Children plug a charging cable into the back of a toy robot, sometimes with 50 N, and a panel behind the opening must hold the small circuit board and take that push. Measured from the robot's vertical axis and inner floor, the panel stands in a slot 1.9 mm thick and 26.3 mm wide, centred 51.8 mm out, with posts 9 mm high; stops on the outer wall (inside radius 56.2 mm, leaning in 1°) hold it down 28.35 mm up and from behind, and the wall's opening is 15.5 mm wide from 2 to 36 mm up, round below. The board's outer face is 45.1 mm out, held by 2.2 x 6.5 screws through its 1.6 mm at ±7.5 mm, 20 mm up, and carries a USB-C socket of 8.94 x 3.26 mm at 13 mm, a 3 mm light at 20 mm and a 2 mm square switch knob with 2 mm of sideways travel at 27 mm. Yearly need: 20,000.

The push on the plug goes through the board's screws into the panel, and from there to the slot below and the stops above. The panel is thus a short beam, and is shaped as one.

It is a 1.6 mm ABS plate, injection moulded without slides. Two stiffeners, 3 mm deep, run up its inner face from the slot to the shoulders, which stand 28 mm above the floor. Two bosses 5.9 mm long bring the board to its distance, with blind pilot holes so that no screw shows outside.

A rim 1.2 mm thick lines the opening and follows the outer wall 0.2 mm away, which keeps fingers and fluff out of the robot.

The socket's hole has 0.2 mm of play a side and the light's as much. The switch gets a 5 x 3 mm window: the knob's 2 mm, its 2 mm of travel and 1 mm to spare.

The part in CadQuery (millimetres):

```python
"""Rear panel. Its inner face, 51 mm from the robot's axis, lies at Z = 0; Z points outward, and Y up from the inner floor.
The heights named _Z below count from the ground under the wheels, 16 mm lower than that floor."""

import math
import cadquery as cq

WALL = 2.2
RIB = 1.2
SKIN_DRAFT = 1  # the outer wall leans in by this
RIB_DRAFT = 0.6
PLAY = 0.1
LEAD_IN = 0.4
ROOT_R = 0.6  # in the corners at the roots of ribs and bosses
SMALL_PILOT = 1.75
SMALL_BOSS = 4.8
SMALL_L = 6.5
TIP_ROOM = 0.7  # under the tip in a blind hole
SKIRT_R, SKIRT_Z = 58.4, 16.5
PORT_W, PORT_Z0, PORT_Z1 = 15.5, 18, 52  # the rear opening
FLOOR_Z = 16
PANEL_X = 51
PANEL_T = 1.6
PANEL_W = 26
PANEL_SHOULDER_Z = 44
STIFFENER_Y = 10.3
STIFFENER_H = 3
USB_W, USB_T, USB_H, USB_Z = 8.94, 3.26, 7.5, 29  # shell of a USB-C receptacle
SWITCH_Z = 43
SWITCH_TRAVEL = 2
KNOB = 2
LIGHT_D = 3
LIGHT_Z = 36
THICK = 1.6
REAR_BOARD_X = PANEL_X + PANEL_T - USB_H - THICK
REAR_HOLES = [(-7.5, 36 - USB_Z), (7.5, 36 - USB_Z)]
SIDES = (1, -1)


def lean(height, draft=RIB_DRAFT):
    return abs(height) * math.tan(math.radians(draft))


def port_outline(z, grow=0):
    """The rear opening, round below, with its Y up from the ground."""
    r, corner = PORT_W / 2 + grow, 1 + grow
    middle, top = PORT_Z0 + PORT_W / 2, PORT_Z1 + grow
    return (
        cq.Workplane("XY", origin=(0, -FLOOR_Z, z))
        .moveTo(-r, middle)
        .threePointArc((0, middle - r), (r, middle))
        .lineTo(r, top - corner)
        .tangentArcPoint((-corner, corner))
        .lineTo(corner - r, top)
        .tangentArcPoint((-corner, -corner))
        .close()
    )


# the rim follows the shell's inside
rim_h = SKIRT_R - PANEL_X - WALL
shell_inside = (
    cq.Workplane(cq.Plane((0, SKIRT_Z - FLOOR_Z, -PANEL_X), (1, 0, 0), (0, 1, 0)))
    .circle(SKIRT_R - WALL - 2 * PLAY)
    .extrude(PORT_Z1, taper=SKIN_DRAFT)
)
rim = (
    port_outline(PANEL_T, RIB).extrude(rim_h, taper=SKIN_DRAFT)
    .cut(port_outline(PANEL_T).extrude(rim_h, taper=-SKIN_DRAFT))
    .intersect(shell_inside)
)

# the plate stands in the base's slots
panel_h = PANEL_SHOULDER_Z - FLOOR_Z
plate = (
    cq.Workplane("XY")
    .box(PANEL_W, panel_h, PANEL_T, centered=(True, False, False))
    .edges("|Z and <Y")
    .chamfer(2 * LEAD_IN)
    .union(port_outline(0, RIB).extrude(PANEL_T))
    .union(rim)
)
port_floor = (0, (PORT_Z0 + PORT_Z1) / 2 - FLOOR_Z, PANEL_T)
plate = plate.faces(cq.selectors.NearestToPointSelector(port_floor)).edges().fillet(ROOT_R)

# drafted bosses for the board, on the inner face
seat = REAR_BOARD_X + THICK - PANEL_X
bosses = [(x, y + USB_Z - FLOOR_Z) for x, y in REAR_HOLES]
posts = (
    cq.Workplane("YX")
    .pushPoints([(y, x) for x, y in bosses])
    .circle(SMALL_BOSS / 2 + lean(seat))
    .extrude(-seat, taper=RIB_DRAFT)
)
plate = (
    plate.union(posts)
    .edges("%CIRCLE")
    .filter(lambda e: e.IsClosed() and abs(e.Center().z) < PLAY / 2)
    .fillet(ROOT_R)
)

# stiffeners from the base's slots to the shell's teeth, against a plug that is forced in
stiffeners = (
    cq.Workplane("YX")
    .pushPoints([(panel_h / 2, s * STIFFENER_Y) for s in SIDES])
    .rect(panel_h, PANEL_T + 2 * lean(STIFFENER_H))
    .extrude(STIFFENER_H, taper=RIB_DRAFT)
    .faces("<Z")
    .edges("<Y")
    .chamfer(2 * LEAD_IN)
)
plate = plate.union(stiffeners)

# cored screw holes, SMALL_PILOT across halfway down, with a lead-in at the mouth
pilot_l = SMALL_L - THICK + TIP_ROOM
mouths = cq.Workplane("XY", origin=(0, 0, seat)).pushPoints(bosses)
plate = plate.cut(
    mouths.circle(SMALL_PILOT / 2 + lean(pilot_l) / 2).extrude(pilot_l, taper=RIB_DRAFT)
)
mouths = cq.Workplane("XY", origin=(0, 0, seat)).pushPoints(bosses)
plate = plate.cut(
    mouths.circle(SMALL_PILOT / 2 + LEAD_IN).extrude(2 * LEAD_IN, taper=45)
)

# openings for the USB receptacle, the switch and the light
usb = (
    cq.Workplane("XY")
    .center(0, USB_Z - FLOOR_Z)
    .rect(USB_W + 4 * PLAY, USB_T + 4 * PLAY)
    .extrude(PANEL_T)
    .edges("|Z")
    .fillet(1.4)
)
switch = (
    cq.Workplane("XY")
    .center(0, SWITCH_Z - FLOOR_Z)
    .rect(KNOB + SWITCH_TRAVEL + 1, KNOB + 1)
    .extrude(PANEL_T)
    .edges("|Z")
    .fillet(0.5)
)
light = (
    cq.Workplane("XY")
    .center(0, LIGHT_Z - FLOOR_Z)
    .circle(LIGHT_D / 2 + 2 * PLAY)
    .extrude(PANEL_T)
)

result = plate.cut(usb).cut(switch).cut(light)
```
